- Braces the foot of a welding robot's pedestal: a welded steel H column, 254 mm square, standing on a foot plate 530 mm square and 19 mm thick.
- Eight stand round the column, two on each side: four on the flanges' outer faces, and four against the flanges' edges, which are 15.9 mm wide. Each is welded along the foot plate and up the column, which meet at 90°.
- From the column's face to the edge of the foot plate there are 138 mm. The floor anchors sit at the plate's corners, on a 460 mm square.
- A fillet weld already runs round the column's foot, and the brace must bridge it.
- The arm's hardest start tilts the column with about 4,400 N m, in either direction.
- Workshop floor with dust and spatter; painted together with the pedestal. Feet and hands pass close by.
- 3,200 a year.

Two braces on each side, centred about 177 mm out, would see 4,400 / 0.354 / 2 = 6.2 kN each if they carried the whole moment. On a section of 88 × 12.7 mm that is under 6 MPa. Strength is easy, so the shape serves stiffness and welding.

I cut it from 12.7 mm S235 plate by laser: one flat piece, no bends, and it welds without preheating. It runs 100 mm out along the foot and 310 mm up the column. That leaves 38 mm of plate outside it and reaches well up the column, where the bending comes from. The long edge slopes, since the outer corner would carry almost nothing.

Both ends stop at a blunt 14 mm, because a sharp tip would melt away in the weld. The inner corner is cut off by 12 mm, so the brace clears the column's own weld and sits flat on both plates. The cut edges are brushed before painting.

Two kinds of edge need more than the laser gives them. On the flanges' edges, 12.7 mm of brace on 15.9 mm of steel leaves 1.6 mm each side, too little for a fillet weld. So the upright edge is bevelled by 4 mm at 45° on both faces, and the grooves are filled with weld. A flat of 4.7 mm is left between them to stand against the column. Only four braces need the bevel, but all eight are made alike, so they can't be mixed up. And brushing alone would leave the edges sharp where feet and hands pass: on all eight, the slope and both blunt ends are broken by 0.5 mm on both faces before welding.

The model, in CadQuery:

```python
"""Gusset, drawn lying flat: x runs out along the foot plate and y up the column, from the corner where the two meet; z is the thickness."""

import cadquery as cq

GUSSET_W = 100
GUSSET_H = 310
GUSSET_TIP = 14
GUSSET_T = 12.7
WELD_BEVEL = 4  # at 45 degrees, on both faces of the upright edge
EDGE_BREAK = 0.5  # on the edges that stay free, where feet and hands pass


def make_gusset():
    outline = [(12, 0), (GUSSET_W, 0), (GUSSET_W, GUSSET_TIP), (GUSSET_TIP, GUSSET_H), (0, GUSSET_H), (0, 12)]
    gusset = cq.Workplane("XY").polyline(outline).close().extrude(GUSSET_T)
    # The slope and both blunt ends
    gusset = (
        gusset.faces("|Z")
        .edges()
        .filter(lambda e: any(min(v.X, v.Y) > 1 for v in e.Vertices()))
        .chamfer(EDGE_BREAK)
    )
    for z, way in ((0, 1), (GUSSET_T, -1)):
        bevel = [(-1, z - way), (WELD_BEVEL + 1, z - way), (-1, z + way * (WELD_BEVEL + 1))]
        gusset = gusset.cut(
            cq.Workplane("XZ", origin=(0, -1, 0)).polyline(bevel).close().extrude(-GUSSET_H - 2)
        )
    return gusset


result = make_gusset()
```
